- Lets a parent fill a toy's tank while the toy stands, and shows the level.
- Datum: the backpack's outer face, at the centre of its hole; y backward, z up.
- Backpack: 2 mm wall, 13.4 mm hole, with a keyway below it, 2.2 mm wide, to 7.9 mm from the centre.
- Tank: ABS socket in front, 12.9 mm across at its seat, y = -8.8, widening slightly to its mouth at y = -2.
- Tank floor at z = -8.1, lid's underside at z = 16.15. An overfull tank must spill here before it reaches the lid.
- Cap: 16.2 mm bore, grip 20.8 mm across, three inner lugs on a right-handed helix of 2.5 mm pitch, 14.6 mm across their crests. It seals on the rim.
- A door begins at z = 18.9; the cap, 2.9 mm above the rim, must stay below it.
- No unscrewing cores, two slides at most. 100,000 yearly.

A straight pipe out of the back would spill, so this is an elbow: a level leg into the tank and an upright neck. Clear ABS shows the liquid and cements to the tank's socket. With the cap shut, though, no air gets in above the liquid in the neck: its level stays up until the tank's has sunk to the top of the leg's bore, at z = 5, and can read over 10 mm too high. A vent in the neck or the cap would cure that, but would leak whenever the toy falls over. Loosening the cap isn't sure to help: soapy liquid left in the thread can close the 0.2 mm gap between the lugs and the neck, and there it can hold out against over 20 mm of suction. So the level is read with the cap off, as it is during filling. The writer of the toy's instructions is asked to say so, and to have the cap screwed tight again before play.

The rim stands at z = 15.5, below the lid's underside, and the cap's top at 18.4 clears the door. The neck's axis is 11.4 mm behind the face, which leaves 1 mm between the cap's grip and the backpack.

The leg is 13 mm across at the backpack and tapers to 12.8 mm at its tip, with a 10.4 mm bore. A 16.6 mm flange stops it on the backpack's face. A 2 mm key in the keyway sets the neck upright and keeps it from turning about the leg. The twist of the cap acts about the neck's axis, square to the leg, so the key can't take it: the leg does, cemented in its socket and with its flange against the backpack.

The neck is 14.2 mm across with an 11.6 mm bore, and carries 1.5 turns of thread, 16 mm over the crests. The mould parts in the plane of both axes, which frees the outside thread, and two slides meet in the elbow.

The part in build123d (millimetres):

```python
"""Filler neck. An elbow: its leg passes the backpack into the tank, and its flange stops on the backpack's face.

z is the neck's axis, x points forward along the leg, and the brief's datum lies at (11.4, 0, 49.5).
"""

import math
from build123d import *

LEAST_DRAFT = 0.6
GAP = 0.2  # between mouldings that lie in one another
WALL = 2.0
PACK_DEEP = 48
PACK_IN = PACK_DEEP - WALL
TANK_WALL = 1.4
FILLER_AT, FILLER_Y, FILLER_END = (21, 49.5), 59.4, 65  # where its leg passes the backpack; the neck's axis; the height of its mouth
FILLER_LEG, FILLER_FLANGE, FILLER_KEY, FILLER_SEAT = (13, 10.4), (16.6, 1.4), (2, 1.2), 39.4  # outside and bore; diameter and thickness; width and height; depth of the leg's end
FILLER_D, FILLER_PITCH, FILLER_BORE = 16, 2.5, 11.6
THREAD_START = 60.2
THREAD_TURNS = 1.5
THREAD_LAND = 0.7
THREAD_DEEP = 0.9
LEAD_IN = 0.4


def polar(radius, degrees, origin=(0, 0)):
    return origin[0] + radius * math.cos(math.radians(degrees)), origin[1] + radius * math.sin(math.radians(degrees))


def slope(degrees):
    return math.tan(math.radians(degrees))


def shape(points, radius=0):
    """A flat outline through points, with rounded corners."""
    with BuildSketch() as sketch:
        Polygon(*points, align=None)
        if radius:
            fillet(sketch.vertices(), radius)
    return sketch.face()


def post(x, y, d, z0, z1, angle=0):
    """A round post or hole that is d across at z0."""
    at = Plane((x, y, z0), x_dir=(1, 0, 0), z_dir=(0, 0, z1 - z0))
    high = abs(z1 - z0)
    return Solid.make_cone(d / 2, d / 2 - high * slope(angle), high, at) if angle else Solid.make_cylinder(d / 2, high, at)


def block(x0, x1, y0, y1, z0, z1):
    return Solid.make_box(abs(x1 - x0), abs(y1 - y0), abs(z1 - z0), Plane((min(x0, x1), min(y0, y1), min(z0, z1))))


def turned(profile, x=0, y=0):
    """A profile of (radius, z) points turned about z. A point in a list is the middle of an arc."""
    loop = [*profile, profile[0]]
    with BuildPart() as part:
        with BuildSketch(Plane.XZ):
            with BuildLine():
                for k, (start, end) in enumerate(zip(loop, loop[1:])):
                    if isinstance(end, list):
                        ThreePointArc(start, tuple(end), loop[k + 2])
                    elif not isinstance(start, list):
                        Line(start, end)
            make_face()
        revolve(axis=Axis.Z)
    return Pos(x, y, 0) * part.solid()


FILLER = Location((-FILLER_AT[0], FILLER_Y, 0), (0, 0, -90))  # z is the neck's axis, and x points along the leg
TANK_PORT = Plane((-FILLER_AT[0], 0, FILLER_AT[1]), x_dir=(-1, 0, 0), z_dir=(0, 1, 0)).location  # z points out of the back
LEG_AXIS = FILLER.inverse() * TANK_PORT
LEG_TIP = FILLER_LEG[0] / 2 - (PACK_DEEP - FILLER_SEAT) * slope(LEAST_DRAFT)


def helical(section, start, turns):
    """A section of (radius, height) points, swept along the filler's right-handed helix, which begins on +x at the height start."""
    return Pos(0, 0, start) * Solid.sweep(Plane.XZ * shape(section), Wire([Edge.make_helix(FILLER_PITCH, turns * FILLER_PITCH, FILLER_D / 2)]), is_frenet=True)


def thread(root, crest, start, turns):
    """A rib with flanks of 30 degrees."""
    root += math.copysign(0.1, root - crest)
    foot = THREAD_LAND / 2 + abs(crest - root) * slope(30)
    return helical([(root, -foot), (crest, -THREAD_LAND / 2), (crest, THREAD_LAND / 2), (root, foot)], start, turns)


NECK_FLOOR = FILLER_AT[1] - FILLER_LEG[1] / 2 - 0.4


def neck_core():
    return post(0, 0, FILLER_BORE, FILLER_END, NECK_FLOOR, LEAST_DRAFT)


def leg_core():
    return LEG_AXIS * post(0, 0, FILLER_LEG[1], FILLER_SEAT, FILLER_Y - 1, LEAST_DRAFT)


root, leg, flange, face = FILLER_D / 2 - THREAD_DEEP, FILLER_LEG[0] / 2, FILLER_FLANGE[0] / 2, PACK_DEEP + FILLER_FLANGE[1]
foot = NECK_FLOOR - TANK_WALL
with BuildPart() as neck:
    add(Rot(0, 0, 180) * turned([(0, foot - 0.3), (root - 1.5, foot), list(polar(1.5, -45, (root - 1.5, foot + 1.5))), (root, foot + 1.5), (root, FILLER_END), (0, FILLER_END)]))
    add(LEG_AXIS * turned([(0, FILLER_SEAT), (LEG_TIP - LEAD_IN, FILLER_SEAT), (LEG_TIP, FILLER_SEAT + LEAD_IN), (leg, PACK_DEEP), (flange, PACK_DEEP), (flange, face - 0.2), (leg, face),
                           (leg - 0.2, FILLER_Y - 1), (0, FILLER_Y - 1)]))
    add(LEG_AXIS * block(-FILLER_KEY[0] / 2, FILLER_KEY[0] / 2, 0, -leg - FILLER_KEY[1], PACK_IN + GAP, PACK_DEEP))
    add(thread(root, FILLER_D / 2, THREAD_START, THREAD_TURNS))
    add([neck_core(), leg_core()], mode=Mode.SUBTRACT)

result = neck.part
```
